- Job: close the rear of a prosthetic finger's drive and hold its linear servo against the knuckle housing in front.
- Datum: knuckle hinge; z to the fingertip, palm at -y.
- Servo: a box 15 mm wide, y -4 to 8, over a 9 mm tube centred at y -8.5. It ends at z -59.5. Its lead leaves there at x 3, y 5.3, with a plug of 5 × 2.5 mm.
- Knuckle housing: rear face at z -35. Its roof has a slot 10.2 wide and 5.3 deep, y 8 to 9.15. Two 1.2 mm pilot holes, 7 deep, lie at x ±7.2, y -8.3.
- Room: 1.25 mm round the servo, back to z -60.9; ahead of z -39.3 also out to x ±9 and down to y -10.1.
- Load: the servo pushes back with up to 150 N when an opening finger is blocked.
- Must come off for servo exchange.
- 800 a year.

The shell has to follow a stepped servo with very little room round it. Powder-printed PA12 does this without a tool, and 800 a year fit many to a build.

The pocket clears the servo by 0.15 mm and the walls are 0.9 mm, 1.05 mm in all against the 1.25 mm allowed. The end wall is 1.2 mm, since it takes the servo's push.

The open end stops 0.3 mm short of the knuckle housing. The screws therefore clamp the servo before the two housings can meet, and print tolerance leaves no end play. Two ears, 2 mm thick with 1.8 mm holes, take thread-forming 1.6 × 8 screws. At 150 N each carries 75 N over π × 1.6 × 5.7 = 29 mm² of thread, under 3 MPa.

A tongue 10 mm wide enters the roof slot and lines the two housings up. A window of 5.6 × 3.4 mm lets the lead's plug through, so the servo can be changed without soldering.

The model, in build123d:

```python
"""Motor housing. Its two screws draw the servo against the knuckle before the housings meet."""

from build123d import *

GAP = 0.2  # by which a screw's hole is wider than the screw
ROD_Y = -8.5
EAR, EAR_R, EAR_T, EAR_SCREW, EAR_DRAW = (7.2, -8.3), 1.65, 2, (1.6, 8), 0.3
KNUCKLE_END = -35
HOUSING_WALL = 0.9
SERVO_FIT = 0.15
LINEAR_FACE = -25.5
LINEAR_L = 34
LINEAR_W = 7.5
LINEAR_TOP = 8
LINEAR_STEP = -4
LINEAR_TUBE = 4.5
LINEAR_LEAD = (3, 5.3)  # x, y where its lead leaves
MODULE_END = LINEAR_FACE - LINEAR_L - 1.2


def block(x, y, z, mode=Mode.ADD):
    """A box between pairs of coordinates."""
    add(Solid.make_box(abs(x[1] - x[0]), abs(y[1] - y[0]), abs(z[1] - z[0]), Plane((min(x), min(y), min(z)))), mode=mode)


def peg(at, way, d, length, mode=Mode.ADD):
    add(Solid.make_cylinder(d / 2, length, Plane(at, z_dir=way)), mode=mode)


def hole(at, way, d, depth):
    peg(at, way, d, depth, Mode.SUBTRACT)


def along(sketch, z0, z1, mode=Mode.ADD):
    """Extrudes a cross-section (x, y) from z0 to z1."""
    extrude(Plane.XY.offset(min(z0, z1)) * sketch, amount=abs(z1 - z0), dir=(0, 0, 1), mode=mode)


def outline(*corners, discs=()):
    """A sketch through corners (u, v) or (u, v, radius), joined with discs (u, v, radius)."""
    points = [c[:2] for c in corners]
    if sum(a[0] * b[1] - a[1] * b[0] for a, b in zip(points, points[1:] + points[:1])) < 0:
        points.reverse()
    with BuildSketch() as sketch:
        if points:
            Polygon(*points, align=None)
        for u, v, radius in (c for c in corners if len(c) == 3):
            fillet(sketch.vertices().sort_by_distance((u, v, 0))[0], radius)
        for u, v, radius in discs:
            with Locations((u, v)):
                Circle(radius)
    return sketch.sketch


def servo_section(grow, top=0.0):
    """The linear servo's cross-section, grown on all sides: motor box above, screw tube below."""
    w, t, step = LINEAR_W + grow, LINEAR_TUBE + grow, LINEAR_STEP - grow
    high, r = LINEAR_TOP + grow + top, 1.5 + grow
    return outline((t, ROD_Y), (t, step - 1.5), (w, step + 1, 1 + grow), (w, high, r), (-w, high, r), (-w, step + 1, 1 + grow), (-t, step - 1.5), (-t, ROD_Y), discs=[(0, ROD_Y, t)])


def module_section(wall, roof=0.0, grow=0.0, top=0.0):
    """A housing round the servo, with the ears for its two screws."""
    (x, y), r = EAR, EAR_R + grow
    ears = outline((-x - r, y - r, r - 0.05), (x + r, y - r, r - 0.05), (x + r, 0), (-x - r, 0))
    return servo_section(SERVO_FIT + wall + grow, roof + top) + ears


mouth = KNUCKLE_END - EAR_DRAW
with BuildPart() as housing:
    along(servo_section(SERVO_FIT + HOUSING_WALL), MODULE_END, mouth)
    along(module_section(HOUSING_WALL), mouth - EAR_T, mouth)
    block((-5, 5), (LINEAR_TOP + SERVO_FIT, LINEAR_TOP + SERVO_FIT + HOUSING_WALL), (mouth - 1, mouth + 5))
    along(servo_section(SERVO_FIT), LINEAR_FACE - LINEAR_L, mouth, Mode.SUBTRACT)
    for s in (1, -1):
        hole((s * EAR[0], EAR[1], mouth), (0, 0, -1), EAR_SCREW[0] + GAP, EAR_T)
    x, y = LINEAR_LEAD  # the plug passes through this window
    block((x - 2.8, x + 2.8), (y - 1.7, y + 1.7), (MODULE_END - 1, MODULE_END + 2), Mode.SUBTRACT)

result = housing.part
```
